- Lower leg of a desktop walking robot, between knee bracket and foot.
- Datum: knee axis, x forward, z up.
- Above: the bracket's flat floor, 2.5 mm thick, underside at z = −33.5. It has M2 clearance holes at (7.5, ±7) and (−2, ±10), and nuts must be reachable from below.
- Below: a rubber foot, 17 mm across, seats at z = −134.5, x = 2.5. It comes with an M3 stud, 6 mm long.
- Loads: 14 N up through the foot; 3.43 N m about the knee axis when the leg is blocked.
- Used indoors, on desks and floors.
- Quantity: 3,600 a year.

A channel is stiff for its weight, and its open rear gives access to the nuts. I fold it from 1.5 mm aluminium, 23 mm deep, tapering from 31 to 27 mm across the front. The flanks bend 84°, so they open slightly to the rear.

The joint at the top decides the shape. A front tab alone, with a 14.5 mm neck, would see 3,430/(14.5 × 1.5²/6) = 630 MPa at stall and fold. So each flank also turns in a tab with one screw, 9.5 mm behind the front pair. The torque then becomes a pull and push of 3,430/9.5 = 361 N between the two rows. Whether the tabs stay straight under that pull is to be tested.

The long bends stop 2.5 mm short of the top so that the flanks' tabs, bent first, pass the punch. At the bottom a fourth tab closes the channel. Its 4.2 mm hole takes an M3 clinch nut for the foot, because 1.5 mm holds only three turns of thread. Front and flanks have slots.

The model, in CadQuery:

```python
"""Shin."""

from math import asin, atan2, cos, degrees, hypot, radians, sin, tan
import cadquery as cq

THIN = 1.5
CORNER = 1.5  # radius of free corners
M2_CLEAR = 2.4
CLINCH_HOLE = 4.2  # self-clinching nut M3
TIBIA = 134.5
FOOT_X = 2.5
KNEE_BOTTOM = 33.5
FRONT_SCREW, FLANK_SCREW = (7.5, 7), (-2, 10)  # shin to floor
SHIN_HOLES = [(x, side * y) for x, y in (FRONT_SCREW, FLANK_SCREW) for side in (1, -1)]
SHIN_FRONT, SHIN_DEPTH, SHIN_BEND = 15.5, 23, 84
SHIN_TOP_HALF, SHIN_END_HALF = 15.5, 13.5
SHIN_SLOT_W, SHIN_SLOT, SIDE_SLOT_W, SIDE_SLOT, SIDE_SLOT_X = 5, (61, 121.5), 4, (49, 84), 6.5
TOP_NECK, END_NECK, END_TAB_HALF, END_TAB_REAR = 14.5, 12, 11, 7
TOP_TAB_HALF, TOP_TAB_REAR, FLANK_TAB_W, FLANK_TAB_L = 12, 3.5, 9, 8  # three tabs share the knee's torque
PUNCH_ROOM = 2.5  # the long bends stop short of the top, so that the flanks' tabs pass the punch
BOTH = (1, -1)


def polar(length, angle):
    return cq.Vector(length * cos(radians(angle)), length * sin(radians(angle)))


def setback(angle, t):
    """From a bend's outside corner to where the flat begins."""
    return 2 * t * tan(radians(angle) / 2)


def fold(body, plane, at, heading, width, angle, t, relief=()):
    """Adds a bend to the panel on plane, from the line through at, with a relief on the sides named; returns the body and the flange's plane, x leading away from the bend."""
    place = cq.Location(plane) * cq.Location((at[0], at[1], 0), (0, 0, 1), heading)
    root = cq.Plane(place)
    if relief:
        notch = (
            cq.Sketch()
            .push([(1.5 * t, 0)])
            .rect(3 * t, width + 2 * t)
            .reset()
            .push([(0, side * (width + t) / 2) for side in relief])
            .circle(t / 2)
            .reset()
            .clean()
        )
        body = body.cut(cq.Workplane(root).placeSketch(notch).extrude(t))
    bend = (
        cq.Workplane(cq.Plane(root.origin, root.yDir, root.xDir))
        .moveTo(0, t / 2)
        .rect(width, t)
        .revolve(angle, (0, 2 * t), (-1, 2 * t))
    )
    turn = cq.Location((0, 0, 2 * t)) * cq.Location((0, 0, 0), (0, 1, 0), -angle) * cq.Location((0, 0, -2 * t))
    return body.union(bend), cq.Plane(place * turn)


def level_fold(body, plane, x, z, width, t, relief):
    """Folds a tab, x along a leaning panel, so that its outer face lies level at height z."""
    rise = cq.Vector(plane.xDir.z, plane.yDir.z)
    angle = 90 + degrees(asin(plane.zDir.z))
    edge = cq.Vector(x, (z - plane.origin.z - x * rise.x) / rise.y)
    at = edge - rise.normalized() * setback(angle, t)
    return fold(body, plane, (at.x, at.y), degrees(atan2(rise.y, rise.x)), width, angle, t, relief)


def both_sides(*corners):
    """The corners of one half of an outline, followed by their mirror images about x."""
    return [*corners, *[(x, -y) for x, y in corners[::-1]]]


def outline(corners, rounded):
    """A polygon; the corners that the selector takes are rounded."""
    return cq.Sketch().polygon([*corners, corners[0]]).vertices(rounded).fillet(CORNER).reset()


front = cq.Plane((SHIN_FRONT, 0, 0), (0, 0, -1), (-1, 0, 0))
back = setback(SHIN_BEND, THIN)
top, end = SHIN_TOP_HALF - back, SHIN_END_HALF - back
tip = TIBIA - THIN
middle, length = (KNEE_BOTTOM + tip) / 2, hypot(tip - KNEE_BOTTOM, top - end)
taper = degrees(atan2(top - end, tip - KNEE_BOTTOM))
tab_x = SHIN_FRONT - 2 * THIN

shin = (
    cq.Workplane(front)
    .polyline(both_sides((tip, end), (KNEE_BOTTOM, top)))
    .close()
    .extrude(THIN)
    .moveTo(sum(SHIN_SLOT) / 2, 0)
    .slot2D(SHIN_SLOT[1] - SHIN_SLOT[0], SHIN_SLOT_W)
    .cutBlind(THIN)
)

for side in (1, -1):
    root = cq.Vector(middle, side * (top + end) / 2) + polar(PUNCH_ROOM / 2, -side * taper)
    shin, flank = fold(shin, front, (root.x, root.y), side * (90 - taper), length - PUNCH_ROOM, SHIN_BEND, THIN)
    flank = cq.Plane(cq.Location(flank) * cq.Location((0, side * PUNCH_ROOM / 2, 0)))
    shin = shin.union(
        cq.Workplane(flank)
        .placeSketch(outline(both_sides((SHIN_DEPTH - back, length / 2), (0, length / 2)), ">X"))
        .extrude(THIN)
        .moveTo(SHIN_FRONT - SIDE_SLOT_X - back, side * (middle - sum(SIDE_SLOT) / 2))
        .slot2D(SIDE_SLOT[1] - SIDE_SLOT[0], SIDE_SLOT_W, 90)
        .cutBlind(THIN)
    )
    tab_at = (flank.origin.x - FLANK_SCREW[0]) / sin(radians(SHIN_BEND))
    shin, tab = level_fold(shin, flank, tab_at, -KNEE_BOTTOM, FLANK_TAB_W, THIN, relief=[-side])
    screw = tab.toLocalCoords(cq.Vector(FLANK_SCREW[0], -side * FLANK_SCREW[1], -KNEE_BOTTOM))
    shin = shin.union(
        cq.Workplane(tab)
        .placeSketch(outline(both_sides((FLANK_TAB_L, FLANK_TAB_W / 2), (0, FLANK_TAB_W / 2)), ">X"))
        .extrude(THIN)
        .moveTo(screw.x, screw.y)
        .circle(M2_CLEAR / 2)
        .cutBlind(THIN)
    )

shin, _ = fold(shin, front, (KNEE_BOTTOM + 2 * THIN, 0), 180, TOP_NECK, 90, THIN, relief=BOTH)
top_tab = both_sides(
    (tab_x, TOP_NECK / 2),
    (tab_x - THIN, TOP_NECK / 2),
    (tab_x - 2 * THIN, TOP_TAB_HALF),
    (TOP_TAB_REAR, TOP_TAB_HALF),
)
shin = shin.union(
    cq.Workplane("XY", origin=(0, 0, -KNEE_BOTTOM))
    .placeSketch(outline(top_tab, ">Y or <Y"))
    .extrude(-THIN)
    .pushPoints(SHIN_HOLES[:2])
    .circle(M2_CLEAR / 2)
    .cutBlind(-THIN)
)

shin, _ = fold(shin, front, (TIBIA - 2 * THIN, 0), 0, END_NECK, 90, THIN, relief=BOTH)
end_tab = both_sides(
    (tab_x, END_NECK / 2),
    (tab_x - THIN, END_NECK / 2),
    (tab_x - 2 * THIN, END_TAB_HALF),
    (-END_TAB_REAR, END_TAB_HALF),
)
shin = shin.union(
    cq.Workplane("XY", origin=(0, 0, -TIBIA))
    .placeSketch(outline(end_tab, ">Y or <Y"))
    .extrude(THIN)
    .moveTo(FOOT_X, 0)
    .circle(CLINCH_HOLE / 2)
    .cutBlind(THIN)
)

result = shin
```
